- Floor of a winch box, and the place where the box is bolted to its swivelling joint. Datum: the swivel's axis.
- Joint side: a 10 mm shoulder with an M6 stud on the axis, clamped by a nut.
- A 4 mm pin, fixed to the joint 15 mm off the axis, must stop the box's swivel after 45 degrees each way. The middle of that swing lies in a different quarter of the circle from box to box.
- Box side: a folded hood with two feet, held by four M3 screws at x = ±42, y = ±14 mm. The screws come from the hood's side, and there is no room for nuts.
- Pull on the stud: 110 N at motor stall.
- 12 a year, all alike.

One flat plate has to suit every position of the pin. I cut a curved slot in one quarter only, centred on 45 degrees. The screw pattern is symmetrical, so the plate fits either way up and either way round, and the slot comes into whichever quarter is needed.

The slot is 4.5 mm wide on the 15 mm radius, and its ends let the pin travel exactly 45 degrees each way.

The blank is laser-cut from 3 mm 6061-T6, then drilled 6.1 mm for the stud and tapped M3 for the hood. It measures 100 by 76 mm with its corners cut off by 17 mm.

For strength I treat it as a beam on the screws: 110 × 84/4 = 2,310 N mm. About 65 mm of width is left beside hole and slot, which gives 24 MPa. The sheet could be thinner for that, but the threads need the 3 mm.

CAD program (CadQuery, mm):

```python
"""Base plate."""

import math
import cadquery as cq

SHEET = 3  # all plates and the motor hood
STUD_HOLE = 6.1
STOP_PIN_D = 4
STOP_R, STOP_AT, STOP_SWING, STOP_PLAY = 15, 45, 45, 0.5  # the pin's place on the hub, and its swing each way in the base plate's slot
BOX_D = 76
BASE_L, BASE_CHAMFER, BASE_SCREWS = 100, 17, (84, 28)


def polar(radius, angle):
    a = math.radians(angle)
    return radius * math.cos(a), radius * math.sin(a)


def make_base_plate():
    """It fits either way up and either way round, which brings the stop pin's slot into any quarter."""
    half = STOP_SWING - math.degrees(STOP_PLAY / 2 / STOP_R)
    start, end = STOP_AT - half, STOP_AT + half
    inner = STOP_R - (STOP_PIN_D + STOP_PLAY) / 2
    outer = STOP_R + (STOP_PIN_D + STOP_PLAY) / 2
    slot = (
        cq.Workplane("XY")
        .moveTo(*polar(outer, start))
        .threePointArc(polar(outer, STOP_AT), polar(outer, end))
        .tangentArcPoint(polar(inner, end), relative=False)
        .threePointArc(polar(inner, STOP_AT), polar(inner, start))
        .tangentArcPoint(polar(outer, start), relative=False)
        .close()
        .extrude(SHEET)
    )
    return (
        cq.Workplane("XY")
        .box(BASE_L, BOX_D, SHEET, centered=(True, True, False))
        .edges("|Z")
        .chamfer(BASE_CHAMFER)
        .faces(">Z")
        .workplane(origin=(0, 0, SHEET))
        .hole(STUD_HOLE)
        .rarray(*BASE_SCREWS, 2, 2)
        .hole(3)  # M3
        .cut(slot)
    )


result = make_base_plate()
```
